Under the mattress of a treatment table hangs a shallow tray that hides frame, cables and electrics. This part closes its floor and both ends. Datum: the table's middle in plan, and the floor's underside.

- Side panels, already designed, stand with inner faces 677.6 mm apart. Their profile ends at ±1,000 mm, upright from 52 to 130 mm, and slopes inward to ±918.6 mm at the floor. At the top each has a rim, folded inward to 312 mm from the middle at both ends.
- A lift passes through: keep -220 to 520 mm clear, 165 mm each side.
- A cover below the floor is held by M4 screws at -142, 158 and 458 mm, 218 mm each side.
- An electrical plate, 270 x 340 mm, closes an opening centred at 755 mm; M4 screws at ±125 and ±160 mm from that centre.
- A hood, already designed, 266 x 334 mm outside, is seam-welded onto the floor round that opening. It keeps spilt liquid off the mains parts that stand on the plate.
- A driver must reach mattress screws at -360 and 470 mm, 260 mm each side.
- Spilt liquid must run out.
- It carries covers and electrics, not the patient. 200 a year.

Because the patient's weight goes elsewhere, 1.2 mm DC01 sheet is enough. Floor and both ends are one strip, cut by laser and folded six times across its 678 mm width: floor to slope, slope to upright, and upright to a 28 mm rim at each end. The rim stiffens the top edge, and its corners are notched so that the sides' own rims can pass.

The lift's opening is 826 x 362 mm with 5 mm corners. The electrical opening is 230 x 300 mm, which leaves a 20 mm border for the plate to bear on. Ten 5.4 mm holes take clinch nuts, since 1.2 mm of sheet is too thin to hold an M4 thread.

Four 22 mm holes let a driver and screw head through to the mattress screws. Four 8 mm drains lie near the floor's corners, 860 mm from the middle and 280 mm to each side. All holes come from the same laser cut, so no drilling jig is needed.

The model, in FreeCAD:

```python
"""Tray pan. Heights are from the ground: the floor's underside, the brief's datum, lies at z = 570."""

import math

import FreeCAD as App
import Part
from FreeCAD import Vector

Z = Vector(0, 0, 1)
SIDES = (-1, 1)
SHEET, BEND_R = 1.2, 1.2
FOLD = SHEET + BEND_R
TIE_W = 40
TRAY_L, TRAY_W, TRAY_H, RIM_Z, RIM_W = 2000, 680, 140, 700, 28
CUT_L, CUT_H = 97, 62
TRAY_Z = RIM_Z - TRAY_H
PAN_RISE = 10
FLOOR_Z = TRAY_Z + PAN_RISE
PAN_W = TRAY_W - 2 * SHEET
TIE_ACCESS_D = 18
PEDESTAL_X = 158
PEDESTAL_W = 410
SHELL_PITCH = 300
SHELL_SCREW_Y = PEDESTAL_W / 2 + 13
WELL_L = 826
PAN_WELL_W = 362
BOARD_SCREW_Y = 260
BAR_X = -630
SILL_L = 500
TIE_X = (BAR_X - (SILL_L + TIE_W) / 2, BAR_X + (SILL_L + TIE_W) / 2, 55, 470, 885)
BOARD_SCREWS = [(x, s * BOARD_SCREW_Y) for x in TIE_X[1::2] for s in SIDES]
HATCH_X, HATCH, HATCH_MARGIN = 755, (270, 340), 20
HATCH_SCREWS = [(i * (HATCH[0] - HATCH_MARGIN) / 2, j * (HATCH[1] - HATCH_MARGIN) / 2) for i in SIDES for j in SIDES]
DRAIN_D, DRAINS = 8, [(i * 860, j * 280) for i in SIDES for j in SIDES]


def bore(d, point, way, depth):
    return Part.makeCylinder(d / 2, depth, Vector(*point), way)


def slab(xs, ys, zs):
    return Part.makeBox(abs(xs[1] - xs[0]), abs(ys[1] - ys[0]), abs(zs[1] - zs[0]), Vector(min(xs), min(ys), min(zs)))


def both(size):
    return -size / 2, size / 2


def outline(points):
    """A closed outline; the third number rounds that corner."""
    corners = [Vector(u, v, 0) for u, v, size in points]
    bends = []
    for i, (u, v, size) in enumerate(points):
        corner = corners[i]
        if not size:
            bends.append((corner,))
            continue
        back = (corners[i - 1] - corner).normalize()
        ahead = (corners[(i + 1) % len(corners)] - corner).normalize()
        angle = back.getAngle(ahead) / 2
        reach = size / math.tan(angle)
        middle = corner + (back + ahead).normalize() * (size / math.sin(angle) - size)
        bends.append((corner + back * reach, middle, corner + ahead * reach))
    edges = []
    for bend, following in zip(bends, bends[1:] + bends[:1]):
        if len(bend) == 3:
            edges.append(Part.Arc(*bend).toShape())
        edges.append(Part.LineSegment(bend[-1], following[0]).toShape())
    return Part.Face(Part.Wire(edges))


def folded(points):
    """The section of a folded sheet: one face runs through the points, and the metal lies to its left."""
    path = [Vector(x, y, 0) for x, y in points]
    ways = [(b - a).normalize() for a, b in zip(path, path[1:])]
    face, back = [], []
    for point, before, after in zip(path, ways[:1] + ways, ways + ways[-1:]):
        left, turn = Z.cross(before + after).normalize(), before.cross(after).z
        inner = point + left * (SHEET / left.dot(Z.cross(after)))
        radii = (0, 0) if abs(turn) < 1e-9 else (FOLD, BEND_R) if turn > 0 else (BEND_R, FOLD)
        face.append((point.x, point.y, radii[0]))
        back.append((inner.x, inner.y, radii[1]))
    return outline(face + back[::-1])


def rounded(length, width, radius, z=0, centre=(0, 0)):
    """A plate one sheet thick with rounded corners."""
    plate = Part.makeBox(length, width, SHEET, Vector(centre[0] - length / 2, centre[1] - width / 2, z))
    return plate.makeFillet(radius, [e for e in plate.Edges if e.Length < 2 * SHEET])


DECK_SCREWS = [PEDESTAL_X + k * SHELL_PITCH for k in (-1, 0, 1)]
CLINCH_D = 5.4
PAN_NUTS = [(x, s * SHELL_SCREW_Y) for x in DECK_SCREWS for s in SIDES] + [(HATCH_X + x, y) for x, y in HATCH_SCREWS]

end, knee = TRAY_L / 2, TRAY_Z + CUT_H
half = [(end - CUT_L * (1 - PAN_RISE / CUT_H), FLOOR_Z), (end, knee), (end, RIM_Z), (end - RIM_W, RIM_Z)]

section = folded([(-x, z) for x, z in half[::-1]] + half)
section.Placement = App.Placement(Vector(0, PAN_W / 2, 0), App.Rotation(Vector(1, 0, 0), 90))
pan = section.extrude(Vector(0, -PAN_W, 0))

cuts = []
for s in SIDES:
    cuts.append(slab(both(TRAY_L), (s * (TRAY_W / 2 - RIM_W - 0.2), s * TRAY_W), (RIM_Z - FOLD, RIM_Z)))
cuts.append(rounded(WELL_L, PAN_WELL_W, 5, FLOOR_Z, (PEDESTAL_X, 0)))
cuts.append(rounded(HATCH[0] - 2 * HATCH_MARGIN, HATCH[1] - 2 * HATCH_MARGIN, 5, FLOOR_Z, (HATCH_X, 0)))
for x, y in PAN_NUTS:
    cuts.append(bore(CLINCH_D, (x, y, FLOOR_Z), Z, SHEET))
for x, y in BOARD_SCREWS:
    cuts.append(bore(TIE_ACCESS_D + 4, (x, y, FLOOR_Z), Z, SHEET))
for x, y in DRAINS:
    cuts.append(bore(DRAIN_D, (x, y, FLOOR_Z), Z, SHEET))

result = pan.cut(cuts).removeSplitter()
Part.show(result)
```
